A six-rib PK belt (ISO 9981, 21.4 mm wide) runs round this pulley at up to 40 m/s and loads it with up to 1,100 N.

The pulley turns on the outer ring of a sealed ball bearing, 40 mm outside and 12 mm wide, centred on the belt's mid-plane. The ring has a groove 3 mm wide in the middle of its rim, cut to a radius of 19.5 mm and 0.3 mm off centre. Its flat faces start at a radius of 17.3 mm; further in are the seals. The bearing may turn at 12,000 rpm at most.

Measured from the mid-plane, a fixed shield in front has its edge at 8.8 mm, at radii of 22.7 to 23.7 mm. Behind, a fixed ring of 22 mm radius reaches to 9.75 mm. Keep at least 0.5 mm from both. The space allows 80 mm across.

Engine bay, -40 to +120 °C. We need 200,000 a year, and the pulley must never creep on its bearing.

Belt speed and bearing set the diameter. At 68.5 mm over the groove tips, 40 m/s means 11,150 rpm; a 60 mm pulley would pass the bearing's limit. Flanges of 72.4 mm keep the belt on.

I mould it in PA6-GF30 directly over the bearing. The melt fills the off-centre groove, so the pulley can't turn on the ring, and 1.8 mm lips grip both faces of the ring. They stand 1.0 mm clear of the shield and 1.9 mm clear of the ring behind.

The six grooves have a pitch of 3.56 mm and an angle of 40°, and are formed by radial slides. The belt's load passes through a central web 3.4 mm thick, with 16 ribs, 1 mm thick, on each side. The rim is stepped inside so that more than 2 mm is left under the outer grooves.

Eight gate posts on the back feed the web evenly. A single gate would leave one weld line and an uneven shrinkage, and so a less round pulley.

The model, in CadQuery:

```python
"""Pulley."""

from math import radians, sin, tan
import cadquery as cq

DRAFT = 3
PULLEY_D = 72.4
PULLEY_W = 25.5
CHEEK_T = 1.3
GROOVES, GROOVE_PITCH, GROOVE_ANGLE = 6, 3.56, 40
TIP_D, GROOVE_ROUND = 68.5, 0.5
FACE_R, RIM_BORE_R, RIM_DISH, RIM_TAPER = 33.8, 30, 1.8, 1.4
RIBS = 16
RIB_T = 1
RIB_Z = 11.2
RIM_STEP = 1.1  # keeps more than 2 mm of wall under the outer grooves
GATES, GATE_R, GATE_D = 8, 26, 2.4  # posts on the back of every second rib, through which the web is filled evenly
WEB_T, RING_R, LIP_R, LIP_T = 3.4, 23, 18.3, 1.8
BEARING_OD = 40
BEARING_W = 12
KEY_W, KEY_R, KEY_OFFSET = 3, 19.5, 0.3  # eccentric groove in its outer ring: the melt fills it, so the pulley can't creep when hot


def lean(height, angle=DRAFT):
    return height * tan(radians(angle))


def outline(*corners):
    """A face through corners (u, v) or (u, v, radius)."""
    points = [c[:2] for c in corners]
    face = cq.Sketch().polygon(points + points[:1])
    for u, v, radius in (c for c in corners if len(c) == 3):
        face = face.reset().vertices(cq.selectors.NearestToPointSelector((u, v, 0))).fillet(radius)
    return face.reset()


def turned(*corners):
    """The body of revolution through corners (r, z) or (r, z, radius)."""
    return cq.Workplane("XZ").placeSketch(outline(*corners)).revolve(360, (0, 0, 0), (0, 1, 0))


def key_groove():
    return (
        cq.Workplane("XY", origin=(0, 0, -KEY_W / 2))
        .circle(BEARING_OD / 2 + 1)
        .moveTo(KEY_OFFSET, 0)
        .circle(KEY_R)
        .extrude(KEY_W)
    )


face, seat, web, half_angle = PULLEY_W / 2, BEARING_W / 2, WEB_T / 2, radians(GROOVE_ANGLE / 2)
apex = TIP_D / 2 + GROOVE_ROUND * (1 / sin(half_angle) - 1)
root = apex - GROOVE_PITCH / 2 / tan(half_angle)
vees = [(root if k % 2 else apex, k * GROOVE_PITCH / 2, GROOVE_ROUND) for k in range(GROOVES)]
edge = vees[-1][1] + (TIP_D / 2 - root) * tan(half_angle)
rim = [(TIP_D / 2, edge, 0.3), (TIP_D / 2 + 0.1, edge + 0.6), (PULLEY_D / 2, face - CHEEK_T, 0.4), (PULLEY_D / 2, face, 0.5), (FACE_R, face), (RIM_BORE_R, face - RIM_DISH),
       (RIM_BORE_R - RIM_STEP, face - RIM_DISH - RIM_STEP, 1)]
hub = [(RIM_BORE_R - RIM_TAPER, web, 1), (RING_R + 0.2, web, 1), (RING_R, seat + LIP_T, 0.5), (LIP_R + 0.2, seat + LIP_T), (LIP_R, seat), (BEARING_OD / 2, seat)]
half = vees[1:] + rim + hub

root_t = RIB_T / 2 + lean(RIB_Z - web, 1)
rib_in, rib_out = RING_R - 1, RIM_BORE_R + 1
rib_side = (
    cq.Workplane("XZ")
    .polyline([(rib_in, -1), (rib_out, -1), (rib_out, RIB_Z), (rib_in, RIB_Z - (rib_out - rib_in) / 2)])
    .close()
    .extrude(5, both=True)
)
rib = (
    cq.Workplane("YZ", origin=(RING_R - 0.7, 0, 0))
    .placeSketch(outline((0, 0), (root_t + 1, 0), (root_t + 1, web - 0.1), (root_t, web - 0.1, 0.8), (RIB_T / 2, RIB_Z), (0, RIB_Z)))
    .extrude(RIM_BORE_R - RING_R + 1.4)
    .intersect(rib_side)
    .mirror("XZ", union=True)
    .mirror("XY", union=True)
)
ribs = cq.Workplane("XY").polarArray(0, 0, 360, RIBS).eachpoint(lambda loc: rib.val().moved(loc))

gate = cq.Solid.makeCone(GATE_D / 2, GATE_D / 2 + lean(face, 1), face)
gates = (
    cq.Workplane("XY", origin=(0, 0, -face))
    .polarArray(GATE_R, 0, 360, GATES)
    .eachpoint(lambda loc: gate.moved(loc))
)

pulley = (
    turned(vees[0], *half, *[(r, -z, *radius) for r, z, *radius in half[::-1]])
    .union(ribs)
    .union(gates)
    .union(key_groove())
)

result = pulley
```
